Design the swivelling holder for a robot vacuum's front caster roller. Datum: swivel axis at floor level; z up, in mm.
- Roller: barrel 23 across, 21 wide, on a loose steel axle 3 × 30. It must trail behind the swivel axis and snap in without tools.
- Stem: steel, 4 across, pressed in from below; its head is 7 across and 1.2 high. It turns in the ABS chassis.
- Chassis: flat ring 8.4 across at z 30, on which the holder turns dry.
- Well in the body: 50 across, roof z 32 outside the ring.
- Load: 2 N in normal driving, 34 N if the robot drops off a sill onto it.
- It meets 15 mm sills, hair and damp.
- 100,000 a year.

Acetal suits both jobs here: it slides dry on the chassis, and its snap fingers spring back. The cup is one moulding.

Outside it is a bowl 44 mm across with a shoulder rounded to 14 mm, so it rides up an edge and offers hair little to catch on. Its underside is 7.5 mm above the floor. The roller sits in its own box with 0.6 mm of room at each end. It trails by 6 mm, and seen from above the box still fits within the bowl.

The axle snaps up through a 2.6 mm gap between two fingers at each end. A slot round each pair lets them bend. The floor pushes the axle into its closed seat, so the snap carries only the roller's weight. Each seat is about 3 mm long: 34 / (2 × 3 × 3) = 2 MPa.

The stem is pressed into a 3.94 mm bore, and a boss of 8.4 mm reaches z 29.9 to turn on the ring.

The model, in FreeCAD:

```python
"""Caster cup."""

import math

import FreeCAD as App
import Part
from FreeCAD import Vector

DRAFT = 0.6
TRAIL = 6
CASTER_R = 11.5
CASTER_W = 21
CASTER_SEAT = 30


def outline(*corners):
    """A polygon; a third number rounds that corner."""
    points = [Vector(c[0], c[1], 0) for c in corners]
    stops = []
    for i, corner in enumerate(corners):
        p = points[i]
        if len(corner) == 3:
            r = corner[2]
            a = (points[i - 1] - p).normalize()
            b = (points[(i + 1) % len(points)] - p).normalize()
            angle = a.getAngle(b) / 2
            reach = r / math.tan(angle)
            middle = p + (a + b).normalize() * (r / math.sin(angle) - r)
            stops.append((p + a * reach, middle, p + b * reach))
        else:
            stops.append((p,))
    edges = []
    for stop, following in zip(stops, stops[1:] + stops[:1]):
        if len(stop) == 3:
            edges.append(Part.Arc(*stop).toShape())
        edges.append(Part.LineSegment(stop[-1], following[0]).toShape())
    return Part.Wire(edges)


def rect(x0, x1, y0, y1, r, z, grow=0):
    x0, x1, y0, y1, r = x0 - grow, x1 + grow, y0 - grow, y1 + grow, r + grow
    wire = outline((x0, y0, r), (x1, y0, r), (x1, y1, r), (x0, y1, r))
    wire.translate(Vector(0, 0, z))
    return wire


def drafted(x0, x1, y0, y1, r, z0, z1, draft=DRAFT):
    """The rounded rectangle drawn from z0 to z1 and narrowing by the draft as it goes."""
    inset = abs(z1 - z0) * math.tan(math.radians(draft))
    return Part.makeLoft([rect(x0, x1, y0, y1, r, z0), rect(x0, x1, y0, y1, r, z1, -inset)], True, True)


def turned(*profile):
    """A profile of (radius, height) corners swept about an upright axis."""
    wire = outline(*profile)
    wire.rotate(Vector(0, 0, 0), Vector(1, 0, 0), 90)
    return Part.Face(wire).revolve(Vector(0, 0, 0), Vector(0, 0, 1), 360)


def make_caster_cup():
    half = CASTER_W / 2 + 0.6
    room = (-half, half, TRAIL - CASTER_R - 1.2, TRAIL + CASTER_R + 1.2)
    wall = 1.6
    dome = turned((0, 7.5), (22, 7.5, 14), (22.2, 26.5), (0, 26.5))

    # The hollow leaves the walls around the wheel and the axle standing
    hollow = turned((0, 9.3), (20.2, 9.3, 12.2), (20.4, 26.5), (0, 26.5))
    hollow = hollow.cut(drafted(room[0] - wall, room[1] + wall, room[2] - wall, 30 + wall, 5 + wall, 7, 26.5, 1))
    hollow = hollow.cut(drafted(-16.8, 16.8, TRAIL - 5.2, TRAIL + 5.2, 2, 7, 16.5, 1))
    p = dome.cut(hollow)

    p = p.cut(drafted(-15.35, 15.35, TRAIL - 3.8, TRAIL + 3.8, 1, 7, 15, 1))
    p = p.fuse(drafted(-14.2, 14.2, TRAIL - 2.7, TRAIL + 2.7, 0.6, 15, 8.6, 1)).removeSplitter()
    p = p.cut(drafted(*room, 5, 7, 24.5, 1))

    height = CASTER_SEAT - 0.1 - 26.5
    top_r = 8.4 / 2 - height * math.tan(math.radians(DRAFT))
    p = p.fuse(Part.makeCone(8.4 / 2, top_r, height, Vector(0, 0, 26.5)))
    p = p.cut(Part.makeCylinder(3.94 / 2, CASTER_SEAT - 24, Vector(0, 0, 24)))

    # At each end the axle snaps between two fingers
    axle_r = 3.05 / 2
    neck = CASTER_R - math.sqrt(axle_r**2 - 1.3**2)
    left = Vector(-14.4, TRAIL - 1.3, neck)
    right = Vector(-14.4, TRAIL + 1.3, neck)
    sides = Part.makePolygon([
        right,
        Vector(-14.4, TRAIL + 1.3, 10),
        Vector(-14.4, TRAIL + 1.9, 7),
        Vector(-14.4, TRAIL - 1.9, 7),
        Vector(-14.4, TRAIL - 1.3, 10),
        left,
    ])
    seat = Part.Arc(left, Vector(-14.4, TRAIL, CASTER_R + axle_r), right).toShape()
    slot = Part.Face(Part.Wire(sides.Edges + [seat])).extrude(Vector(28.8, 0, 0))
    return p.cut(slot).removeSplitter()


result = make_caster_cup()
Part.show(result)
```
